Payloads ride on two lengths of 25 mm slotted rail, one along each side of a robot's hull. Six supports, three a side, carry the rails, so we need 72 a year.

Each support is fixed to the upright outer face of a 4.8 mm wall of 5052 aluminium. The hull's top is at 0, the flat wall reaches down to -61 mm, and the rail's underside must lie at +24 mm. The rail runs along the wall, right beside its plane, and is held by one M6 screw from its slot.

The full load is 113 kg. On rough ground two supports may catch all of it at 2 g, which is 1,110 N down on one. When the load is thrown up, each screw pulls with 370 N. Braking pushes along the rail. It all stands out in the rain.

A saddle suits this: a flat top for the rail and two legs down the wall. It is laser cut from 3.2 mm 5052, bent twice and welded on.

The top is 42 mm long and stands out 26 mm, just over the rail's width. The rail lies across both bends, so its weight goes straight into the legs. They carry 1,110 N at 13 mm from the wall, or 14.4 N m, on two upright sections of 3.2 × 44 mm along the weld: 7 MPa.

The upward pull does bend the top. At the 6.6 mm hole, 370 N on a 39 mm span gives about 108 MPa, against roughly 190 MPa for metal away from the weld.

The legs splay by 14 degrees, which spreads the feet to 76 mm and braces the saddle against pushes along the rail. They keep their full width down to the hull's top. Below it, where the weld hands the load to the wall, they taper to 5 mm. They end 44 mm down, on the flat of the wall.

CAD program (FreeCAD, mm):

```python
"""Rail tab. A saddle for a payload rail. x = 0 lies on the wall, z = 0 is its top."""

import math
import FreeCAD as App
import Part
from FreeCAD import Vector

SHEET = 3.2
SHEET_BEND = 4
DECK = 266
TAB_TOP, TAB_WIDE, TAB_OUT, TAB_SPLAY, TAB_LEG, TAB_TOE = 290, 42, 26, 14, 70, 5
CLEAR = {3: 3.4, 4: 4.5, 5: 5.5, 6: 6.6, 8: 9}
X = Vector(1, 0, 0)
SIDES = (-1, 1)


def polar(radius, degrees):
    return (radius * math.cos(math.radians(degrees)), radius * math.sin(math.radians(degrees)))


def outline(*points):
    """A face with straight sides between the points."""
    return Part.Face(Part.makePolygon([*points, points[0]]))


def bend_edges(shape, z):
    """The edges along x at height z."""
    return [e for e in shape.Edges
            if abs(e.CenterOfMass.x - TAB_OUT / 2) < 0.01 and abs(e.CenterOfMass.z - z) < 0.01]


out, down = polar(1, 90 - TAB_SPLAY)
toe = (TAB_WIDE / 2 + TAB_LEG * out, -TAB_LEG * down)
knee = (TAB_TOP - DECK) / down

# half of the section, from the outer toe over the bend and back to the inner toe
inner_toe = (toe[0] - SHEET * down, toe[1] - SHEET * out)
inner_bend = TAB_WIDE / 2 - SHEET * math.tan(math.radians((90 - TAB_SPLAY) / 2))
tab = outline(
    Vector(0, toe[0], toe[1]),
    Vector(0, TAB_WIDE / 2, 0),
    Vector(0, -TAB_WIDE / 2, 0),
    Vector(0, -toe[0], toe[1]),
    Vector(0, -inner_toe[0], inner_toe[1]),
    Vector(0, -inner_bend, -SHEET),
    Vector(0, inner_bend, -SHEET),
    Vector(0, inner_toe[0], inner_toe[1]),
).extrude(X * TAB_OUT)
tab = tab.makeFillet(SHEET_BEND + SHEET, bend_edges(tab, 0))
tab = tab.makeFillet(SHEET_BEND, bend_edges(tab, -SHEET))

for end in SIDES:  # the legs taper down the wall
    root = Vector(0, end * TAB_WIDE / 2, 0)
    along = Vector(0, end * out, -down)
    normal = X.cross(along)
    taper = outline(*[root + X * x + along * y - normal * (2 * SHEET)
                      for x, y in [(TAB_OUT, knee), (TAB_OUT, TAB_LEG), (TAB_TOE, TAB_LEG)]])
    tab = tab.cut(taper.extrude(normal * (4 * SHEET)))

tab = tab.cut(Part.makeCylinder(CLEAR[6] / 2, 2 * SHEET, Vector(TAB_OUT / 2, 0, -1.5 * SHEET)))

result = tab.removeSplitter()
Part.show(result)
```
